Two decks of an underwater crawler lie 18 mm apart, the lower 6 mm thick and the upper 4 mm, and this part joins them at 22 points. The lower deck goes on first and has holes for M4 screws from below that reach up to 6 mm into the gap; screws from above, also M4, reach up to 9 mm into it. At two of the points a 32 mm plastic belt idler, 17 mm long, turns on the part and loads it sideways with 300 N, and at four others the vehicle is lifted with up to 260 N each. It stands in sea water, and 110 are needed a year.

Screws come from both ends and reach 6 and 9 mm, 15 mm together, so an 18 mm spacer can have one M4 thread right through. That is quicker than two blind ones, and the screws don't meet.

An outside diameter of 8 mm leaves 2 mm of wall round the thread. Where an idler runs on it, 300 N over 18 mm bends it with 675 N mm, or about 14 MPa. The lifting load of 260 N puts about 30 MPa on an M4 screw.

I turn it from aluminium 6061 and hard anodise it, so that the plastic idler has a hard, smooth axle. Fixed to the lower deck first, the spacers stand ready when the upper deck is laid on. The ends are chamfered by 0.3 mm.

The model, in build123d:

```python
"""Deck spacer. Screwed to the lower deck from below, before the upper one goes on; two are the idlers' axles."""

import math
from itertools import groupby, pairwise
from typing import NamedTuple
from build123d import *

UP, DOWN = (0, 0, 1), (0, 0, -1)
FORE = (1, 0, 0)
FAR = (0, 1, 0)
TAP_DRILL = {3: 2.5, 4: 3.3, 5: 4.2, 6: 5, 8: 6.8, 10: 8.5}
DECK_GAP = 18
SPACER_D = 8


def frame(origin, z=UP, x=None):
    """A place with its z axis along z."""
    return Location(Plane(origin, x_dir=x or (FAR if abs(Vector(z).X) > 0.99 else Vector(FORE) - Vector(z) * Vector(z).X), z_dir=z))


class Drilled(NamedTuple):
    """A hole from the point at; depth is that of its full diameter."""

    at: tuple
    along: tuple
    d: float
    depth: float
    blind: bool = False
    tap: float = 0
    thread: float = 0
    sink: float = 0
    ream: bool = False

    @property
    def mouth(self):
        return frame(self.at, -Vector(self.along))

    @property
    def point(self):
        return self.d / 2 / math.tan(math.radians(59))


def plain(d, spots, along, depth, **more):
    return [Drilled(at, along, d, depth, **more) for at in spots]


def tapped_through(m, spots, along, depth):
    return plain(TAP_DRILL[m], spots, along, depth, tap=m, thread=depth)


def section(*runs):
    """The half section of a round piece from runs of (diameter, z); a third number is the radius of an arc that ends there."""
    outer, inner = runs if len(runs) > 1 else (runs[0], [(0, runs[0][0][1]), (0, runs[0][-1][1])])
    with BuildSketch(Plane.XZ) as sketch:
        with BuildLine():
            for a, b in [*pairwise(outer), *pairwise(inner), (outer[0], inner[0][:2]), (outer[-1], inner[-1][:2])]:
                ends = (a[0] / 2, a[1]), (b[0] / 2, b[1])
                if len(b) > 2:
                    RadiusArc(*ends, -b[2])
                elif math.dist(*ends) > 1e-6:
                    Line(*ends)
        make_face()
    return sketch.sketch


def stepped(start, *steps, c=0.5, bore=False):
    """A run of (diameter, z) through steps of (diameter, end), with a chamfer c on each edge that stands out."""
    way, run, z = -1 if bore else 1, [], start
    for k, (d, end) in enumerate(steps):
        below, above = (way * (d - steps[j][0]) if 0 <= j < len(steps) else math.inf for j in (k - 1, k + 1))
        c0, c1 = (min(c, rise / 4) if rise > 0 and d else 0 for rise in (below, above))
        run += [(d - 2 * way * c0, z), (d, z + c0)] if c0 else [(d, z)]
        run += [(d, end - c1), (d - 2 * way * c1, end)] if c1 else [(d, end)]
        z = end
    return run


def groove(root, z0, z1, outside):
    revolve(section([(outside + 1, z0), (outside + 1, z1)], [(root, z0), (root, z1)]), Axis.Z, mode=Mode.SUBTRACT)


def recess(d, z0, z1):
    revolve(section([(d, z0), (d, z1)]), Axis.Z, mode=Mode.SUBTRACT)


def drill(holes):
    for _, alike in groupby(holes, key=lambda hole: hole[2:]):
        alike = list(alike)
        h = alike[0]
        mouth = h.tap or h.d
        run = [(0, -h.depth - h.point), (h.d, -h.depth)] if h.blind else [(mouth, -h.depth)]
        run += [(h.d, -h.thread), (mouth, -h.thread)] if h.blind and h.tap else []
        run += [(mouth, (mouth - h.sink) / 2), (h.sink, 0)] if h.sink else [(mouth, 0)]
        with BuildPart(mode=Mode.PRIVATE) as bit:
            revolve(section(run), Axis.Z)
        with Locations(*[hole.mouth for hole in alike]):
            add(bit.part, mode=Mode.SUBTRACT)


def turned(*runs, holes=(), grooves=(), recesses=()):
    """A round piece from its outside and its bore, with grooves, recesses in the bore and holes."""
    with BuildPart() as piece:
        revolve(section(*runs), Axis.Z)
        for ring in grooves:
            groove(*ring, max(d for d, *_ in runs[0]))
        for ring in recesses:
            recess(*ring)
        drill(holes)
    return piece.part


DECK_SPACER_OUT, DECK_SPACER_THREAD = stepped(0, (SPACER_D, DECK_GAP), c=0.3), tapped_through(4, [(0, 0, DECK_GAP)], DOWN, DECK_GAP)

result = turned(DECK_SPACER_OUT, holes=DECK_SPACER_THREAD)
```
